Design the side cover for a robot's forearm; each arm takes two, 8,000 a year in all. It closes a belt drive on either side and continues the forearm's skin.

Datum: the wrist axis, on the flat side face; x runs forward.

- Half-height of the skin at the joint: 30 at x = −210, 40 at −175, 39 at −130, 37 from −30 to 0, then a half circle of radius 37. A shoulder stands at x = −221.
- M4 threads: (−215, 0), (−177, ±33.5), (−107, ±33), (−30, ±31.5), (32.5, 0). The front three pass through a wall as thin as 4.5 mm; nothing may poke through, as the wrist moves behind it.
- On one side, 7 mm hexagon spacers replace the screws at x = −30.
- Gasket: 1 mm, squeezed to 0.8.
- Pulleys and end screws stand 13 mm out, within 15 mm of the centreline, at x = 0 and −76 on one side and at 0 and −142 on the other. Round the wrist axis, a flange with screw heads stands 6 mm out, to a radius of 32 with a flat at x = 26.
- The forearm rolls inside a fork. Stay within 52 mm of its roll axis at x = −210, 62 at −175 and 68 from −135 forward. That axis lies up to 38 mm below the face.
- Water at 1 m depth.

Two things fix the height: the pulleys inside and the fork outside. The cover rises 15.2 mm over most of its length. With a 2 mm wall and the 0.8 mm gasket, 14 mm is free above the face, about 1 mm more than the end screws need. At the pulley at x = −142 the cover has begun to drop, and 0.8 mm is left. Toward the rear it gets lower and rounder, which keeps it inside the 52 mm limit there.

A curved shell like this, 8,000 times a year, suits die casting in A380. The outline is symmetric about the centreline, so the same casting turns round to fit the other side. It ends 0.5 mm short of the shoulder, and that end has 3° of draft.

The ledges under the screw heads are 2.7 mm thick. An M4 × 8 screw then reaches 8 − 2.7 − 0.8 = 4.5 mm into the forearm and ends flush with the thinnest wall. The recesses are 8.2 mm across at the ledge, but the two at x = −30 are 9 mm. There 8.2 mm would be too tight for the 7 mm hexagon spacers, which measure 8.08 over their corners: the 0.06 mm left on each side is less than the casting's tolerance and its paint take up. At 9 mm, 0.46 mm is left, which also covers the 0.25 mm that a spacer's stud can lie off centre in its 4.5 mm hole. The walls behind these two stand 0.4 mm further back than the others, and clear the flange round the wrist axis by 5 mm.

The model, in CadQuery:

```python
"""Forearm cover. The wrist axis is at x = 335, y = 0; z runs outward from the joint face, 0.8 mm off the forearm's side face."""

import math
import cadquery as cq

FOREARM = 335
COVER_WALL = 2
STOCK = 1.5  # on cast faces that are machined
SEAM = 0.8
LEDGE = 3.2  # under a cover screw's head; this cover's ledges are 0.5 thinner
SPACER_RECESS = 9  # across a recess that also takes a 7 mm hexagon spacer, 8.08 over its corners
CLEARANCE = {2: 2.4, 2.5: 2.9, 3: 3.4, 4: 4.5, 5: 5.5, 10: 11}
FOREARM_ROOT = 65
FOREARM_COVER_X = 114
ROOT_R = 44
FOREARM_MID, FOREARM_SIDE = 2, 36  # the covers lie this far to each side of y = FOREARM_MID
FOREARM_ROWS = (  # x, bottom, top, right, left, bulge of the sides, fullness
    *((x, -ROOT_R, ROOT_R, -ROOT_R, ROOT_R, ROOT_R - 0.5, 2) for x in (FOREARM_ROOT - STOCK, 106)),
    (FOREARM_COVER_X, -43.5, 43.5, -44, 48, 42, 2.05),
    (125, -43, 43, -44, 48, 38, 2.2),
    (160, -41.5, 41.5, -48, 52, 24, 2.9),
    (205, -39, 39, -50, 54, 21, 3),
    (305, -37, 37, -50, 54, 21, 3),
    (FOREARM, -37, 37, -50, 54, 21, 3),
)
HEIGHT = 20  # of the cutting tools, clear of the cover's top
REACH = 12  # from a screw to the outer end of its recess


def polar(r, degrees):
    return r * math.cos(math.radians(degrees)), r * math.sin(math.radians(degrees))


def drafted(r0, r1, x, y, out, z0, degrees, grow=0):
    """A band round two circles, the second one REACH along out from (x, y), widening from z0 to HEIGHT."""
    c = (r0 - r1) / REACH
    s = math.sqrt(1 - c * c)

    def outline(z, more):
        a, b = r0 + more, r1 + more
        return (
            cq.Workplane(cq.Plane((x, y, z), out, (0, 0, 1)))
            .moveTo(a * c, a * s)
            .threePointArc((-a, 0), (a * c, -a * s))
            .lineTo(REACH + b * c, -b * s)
            .threePointArc((REACH + b, 0), (REACH + b * c, b * s))
            .close()
            .val()
        )

    far = grow + (HEIGHT - z0) * math.tan(math.radians(degrees))
    return cq.Workplane(obj=cq.Solid.makeLoft([outline(z0, grow), outline(HEIGHT, far)], True))


def flank(row, side):
    """One bulging side of a section, from its high face to its low one."""
    at, low, high, y0, y1, bulge, fullness = row
    root = y1 - bulge if side > 0 else y0 + bulge
    points = []
    for k in range(13):
        c, s = polar(1, 15 * k)
        r = (abs(c) ** fullness + abs(s) ** fullness) ** (-1 / fullness)
        points.append(cq.Vector(at, root + side * bulge * r * s, (low + high) / 2 + (high - low) / 2 * r * c))
    speed = side * bulge * math.pi / 12
    tangents = [cq.Vector(0, speed, 0), cq.Vector(0, -speed, 0)]
    return cq.Edge.makeSpline(points, tangents=tangents, parameters=list(range(13)), scale=False)


def station(row):
    """A link's section: two flat faces joined by two bulging sides."""
    a, b = flank(row, 1), flank(row, -1)
    return cq.Wire.assembleEdges([
        a,
        cq.Edge.makeLine(a.endPoint(), b.endPoint()),
        b,
        cq.Edge.makeLine(b.startPoint(), a.startPoint()),
    ])


def row_at(rows, at):
    """The row at any place, on curves through the rows that never overshoot them."""
    rates = [[(v - u) / (b[0] - a[0]) for u, v in zip(a, b)] for a, b in zip(rows, rows[1:])]
    slopes = [rates[0], *([2 * p * q / (p + q) if p * q > 0 else 0 for p, q in zip(a, b)] for a, b in zip(rates, rates[1:])), rates[-1]]
    k = max([0] + [i for i, row in enumerate(rows[:-1]) if row[0] <= at])
    step = rows[k + 1][0] - rows[k][0]
    t = (at - rows[k][0]) / step
    return tuple((1 + 2 * t) * (1 - t) ** 2 * a + t * (1 - t) ** 2 * step * p + t * t * (3 - 2 * t) * b + t * t * (t - 1) * step * q
                 for a, b, p, q in zip(rows[k], rows[k + 1], slopes[k], slopes[k + 1]))


def inside(row, wall):
    at, low, high, y0, y1, bulge, fullness = row
    return at, low + wall, high - wall, y0 + wall, y1 - wall, bulge - wall, fullness


def lofted(rows, wall=0, count=18):
    """A smooth solid through the rows; with a wall, the room inside it."""
    start, end = rows[0][0], rows[-1][0]
    return cq.Solid.makeLoft([station(inside(row_at(rows, start + (end - start) * k / (count - 1)), wall)) for k in range(count)])


J6_FACE = FOREARM_MID - FOREARM_SIDE
FOREARM_COVER_POINTS = ((FOREARM_COVER_X + 6, 0), *((x, side * z) for x, z in ((158, 33.5), (228, 33)) for side in (1, -1)),
                        (FOREARM + 32.5, 0), (305, 31.5), (305, -31.5))


def forearm_shape(wall=0):
    """The forearm with its covers on: the loft, and its last section turned about the wrist axis."""
    section = cq.Face.makeFromWires(station(inside(FOREARM_ROWS[-1], wall)))
    upper = cq.Solid.makeBox(20, 200, 100, cq.Vector(FOREARM - 10, -100, 0))
    half = section.intersect(upper).Faces()[0]
    end = cq.Solid.revolve(half, 180, cq.Vector(FOREARM, 0, 0), cq.Vector(FOREARM, 1, 0))
    return cq.Workplane(obj=lofted(FOREARM_ROWS, wall, count=44)).union(cq.Workplane(obj=end))


def cover_shape(wall=0):
    """The part of the forearm beyond the joint face, in the cover's frame, with a drafted end."""
    block = (
        cq.Workplane("XY", origin=(FOREARM_COVER_X + 0.5 + 150, 0, 0))
        .rect(300 - 2 * wall, 120 - 2 * wall)
        .extrude(HEIGHT, taper=3)
    )
    return (
        forearm_shape(wall)
        .rotate((0, 0, 0), (1, 0, 0), -90)
        .translate((0, 0, J6_FACE - SEAM))
        .intersect(block)
    )


def outward(rim, x, y, step=0.05):
    """The direction from a point to the nearest place on the rim, the way the gap to it closes fastest."""
    def gap(u, v):
        return rim.distance(cq.Vertex.makeVertex(u, v, 0))

    return cq.Vector(gap(x - step, y) - gap(x + step, y), gap(x, y - step) - gap(x, y + step), 0).normalized()


def cover(outside, room, points, d, ledge=LEDGE, spacers=()):
    """A cover with its screw recesses. Each recess opens toward the rim, and has a wall behind it."""
    rim, recesses = outside.faces("<Z").wires().val(), []
    for x, y in points:
        r = SPACER_RECESS / 2 if (x, y) in spacers else d + 0.1
        out = outward(rim, x, y)
        room = room.cut(drafted(r, d + 3, x, y, out, 0, 3.5, 1.5))
        hole = cq.Solid.makeCone(CLEARANCE[d] / 2, CLEARANCE[d] / 2 + 0.2, ledge, cq.Vector(x, y, 0))
        recesses += [cq.Workplane(obj=hole), drafted(r, d + 3, x, y, out, ledge, 3.5)]
    shell = outside.cut(room)
    for recess in recesses:
        shell = shell.cut(recess)
    return shell


result = cover(cover_shape(), cover_shape(COVER_WALL), FOREARM_COVER_POINTS, 4, LEDGE - 0.5, FOREARM_COVER_POINTS[-2:])
```
